We need the outer hip bearing of a walking toy robot. Distances are from the torso's mid-plane and from the hip axis.

An acetal shaft, 12 mm thick at 21 mm and 0.17 mm thicker at 14.8 mm, swings ±15° in it, greased. Along its top and its underside runs a groove 2.5 mm wide; the lower one takes the motor's leads. The pelvis, split in front and back halves, closes round the bearing. Its opening is 28.2 mm long and 15.2 mm high in the middle, narrowing by 3° toward both ends, with corners of 6 mm radius. Behind the wall, from 17.1 to 18.8 mm, is a slot 8.2 mm high and 33.6 mm long. The thigh's flat side turns at 21.2 mm. It has an arc slot, 6.16 mm wide at 9.6 mm radius, that reaches 22° to each side of straight ahead; the bearing must stop the leg there at ±15°. A link with a 5 mm eye, from 24.5 to 27.7 mm, pivots 9.6 mm in front of the axis. A pull on the foot loads the bearing with 180 N. Two per robot, 200,000 a year.

Bearing, leg stop and link pivot all belong to the torso and lie within 10 mm of each other, so one ABS moulding carries all three. ABS is stiff enough and runs well against the acetal shaft.

The body fills the pelvis opening with 0.1 mm of gap and tapers with it. Ears 1.5 mm thick lie in the slot behind the wall, so the closed pelvis holds the part without a screw.

A sleeve lengthens the bore to 6.2 mm, from 14.8 to 21 mm. The lead-ins at its ends leave 5.6 mm to bear, and the shaft's groove leaves 9.5 of its 12 mm. At 180 N the pressure is 180 / (9.5 x 5.6) = 3.4 MPa, little for ABS, which yields at about 40 MPa. The bore widens inward like the shaft, which keeps the play at about 0.2 mm.

In front stands a curved stop, 6 mm wide and 7° to each side. In a slot of 22° that leaves the 15° asked for. A 4.8 mm peg rises from the stop through the link's eye, so the stop also stiffens the peg's root. The peg's base is cored from behind against sink marks.

CAD program (build123d, mm):

```python
"""Hip cheek."""

import math
from itertools import accumulate
from build123d import *

THIN = 1.5  # wall of small mouldings
RIB_DRAFT = 0.6
SHUT_OFF = 3  # lean of a notch's edges, beyond which the mould's halves shut on each other
FIT = 0.1  # gap round a piece that is trapped
PLAY = 0.2  # on the diameter of a moulded pivot
LEAD_IN = 0.3
HIP = (0, 139)
LINK_X, LINK_T = 24.5, 3.2
LINK_TOP = (-9.6, HIP[1])
LINK_TOP_D = 4.8
HIP_STOP_W, HIP_STOP_ARC = 6, 7  # the stop under the upper peg: width, and degrees to each side
HIP_JOURNAL_D = 12
CHEEK, CHEEK_R = (14, 7.5, 16.2), 6  # half length, half height, half length over its ears; radius of its corners
CHEEK_X = (14.8, 17.2, 18.7, 21)  # sleeve, ears, plug, face


def along_x(u, v, h):
    return Vector(h, u, v)


def tan(degrees):
    return math.tan(math.radians(degrees))


def polar(centre, radius, degrees):
    return centre[0] + radius * math.cos(math.radians(degrees)), centre[1] + radius * math.sin(math.radians(degrees))


def both_sides(half):
    """A symmetric outline from the points of its +u half."""
    return [*half, *((-p[0], *p[1:]) for p in reversed(half) if p[0])]


def box(u0, u1, v0, v1, r=0):
    return [(u0, v0, r), (u1, v0, r), (u1, v1, r), (u0, v1, r)]


def rounded_slot(half_length, half_height, at=(0, 0), r=6):
    return box(at[0] - half_length, at[0] + half_length, at[1] - half_height, at[1] + half_height, r)


def lofted(wires, ruled=False):
    """A loft whose flat faces are true planes."""
    faces = Solid.make_loft(wires, ruled).faces()
    return Solid(Shell([Face(f.outer_wire()) if f.geom_type != GeomType.PLANE and f.is_planar else f for f in faces]))


def contour(frame, points, h, inset=0, smooth=False):
    """The closed outline through points (u, v, corner radius), drawn in by inset."""
    spots = [Vector(p[0], p[1]) for p in points]
    ring = list(zip(spots[-1:] + spots[:-1], spots, spots[1:] + spots[:1]))
    turn = math.copysign(1, sum(p.cross(b).Z for _, p, b in ring))
    corners = []
    for (a, p, b), given in zip(ring, points):
        into, out = (p - a).normalized(), (b - p).normalized()
        mitre = Vector(-into.Y - out.Y, into.X + out.X) * (turn / (1 + into.dot(out)))
        p, bend = p + (mitre.normalized() if smooth else mitre) * inset, math.acos(max(-1, min(1, into.dot(out))))
        if len(given) > 2 and given[2]:
            r = max(given[2] - inset * math.copysign(1, into.cross(out).Z) * turn, 0.3)
            leg, sag = r * math.tan(bend / 2), r / math.cos(bend / 2) - r
            corners.append([p - into * leg, p + (out - into).normalized() * sag, p + out * leg])
        else:
            corners.append([p])
    corners = [[frame(q.X, q.Y, h) for q in corner] for corner in corners]
    if smooth:
        steps, spots, cut = [0, *accumulate((b - p).length for _, p, b in ring)], [c[0] for c in corners * 2], len(ring) // 2
        way = lambda k: (spots[k + 1] - spots[k - 1]).normalized()
        return Wire([Edge.make_spline(spots[a:b + 1], [way(a), way(b)], parameters=steps[a:b + 1], scale=False) for a, b in ((0, cut), (cut, len(ring)))])
    edges = []
    for corner, following in zip(corners, corners[1:] + corners[:1]):
        edges += [Edge.make_three_point_arc(*corner)] if len(corner) > 1 else []
        edges.append(Edge.make_line(corner[-1], following[0]))
    return Wire(edges)


def pad(frame, points, profile, smooth=False, ruled=True):
    """An outline raised through the steps (h, inset) of a profile."""
    return lofted([contour(frame, points, h, inset, smooth) for h, inset in profile], ruled)


def prism(frame, points, root, tip, grow=0, draft=RIB_DRAFT, smooth=False):
    """An outline that has its size at the root and narrows toward the tip."""
    return pad(frame, points, [(root, -grow), (tip, abs(tip - root) * tan(draft) - grow)], smooth)


def turned(frame, at, profile):
    """A round feature about the frame's height through at, from its steps (h, diameter)."""
    origin, axis = frame(*at, 0), frame(*at, 1) - frame(*at, 0)
    out = Plane(origin, z_dir=axis).x_dir.rotate(Axis((0, 0, 0), axis), 35)
    points = [(profile[0][0], 0), *(step for step in profile if step[1]), (profile[-1][0], 0)]
    section = Face(Wire.make_polygon([origin + axis * h + out * (d / 2) for h, d in points]))
    return Solid.revolve(section, 360, Axis(origin, axis))


def post(frame, at, root, tip, d, draft=RIB_DRAFT):
    """A boss or core pin of diameter d at its tip."""
    return turned(frame, at, [(root, d + 2 * abs(tip - root) * tan(draft)), (tip, d)])


def kidney(at, x0, x1, width, degrees):
    """An arc about a hip axis, through the link's upper peg and so many degrees to each side of it."""
    with BuildPart() as arc:
        with BuildSketch(Plane.YZ.offset(x0)):
            SlotArc(Edge.make_three_point_arc(*(polar(at, LINK_TOP[0] - HIP[0], a) for a in (-degrees, 0, degrees))), width)
        extrude(amount=x1 - x0)
    return arc.part


def bore(d, x0, x1, taper=0):
    """A bore along x with a lead-in at each end."""
    return turned(along_x, (0, 0), [(x0 - 0.2, d + taper + 1), (x0 + 0.3, d + taper), (x1 - 0.3, d), (x1 + 0.2, d + 1)])


def cheek_outline(at=(0, 0), grow=0):
    """It narrows toward front and back, like the notch in each half of the pelvis."""
    long, high = CHEEK[0] + grow, CHEEK[1] + grow
    end = high - long * tan(SHUT_OFF)
    return [(at[0] + y, at[1] + z, *r) for y, z, *r in both_sides([(0, -high), (long, -end, CHEEK_R), (long, end, CHEEK_R), (0, high)])]


sleeve, ears, plug, face = CHEEK_X
peg, peg_end = (LINK_TOP[0] - HIP[0], 0), LINK_X + LINK_T
with BuildPart() as cheek:
    add(prism(along_x, cheek_outline(), ears, face, draft=1))
    add(prism(along_x, rounded_slot(CHEEK[2], 4, r=2), ears, plug, draft=0))
    add(post(along_x, (0, 0), ears, sleeve, 2 * CHEEK[1] - 0.2))
    add(kidney((0, 0), face, LINK_X - FIT, HIP_STOP_W, HIP_STOP_ARC))
    add(turned(along_x, peg, [(face, LINK_TOP_D + 0.06), (peg_end - LEAD_IN, LINK_TOP_D - 0.04), (peg_end, LINK_TOP_D - 0.6)]))
    add([bore(HIP_JOURNAL_D + PLAY, sleeve, face, 0.16), post(along_x, (10.6, 0), ears - 1, face - THIN, 3.4), post(along_x, peg, ears - 1, face + 1, 2.6)], mode=Mode.SUBTRACT)

result = cheek.part
```
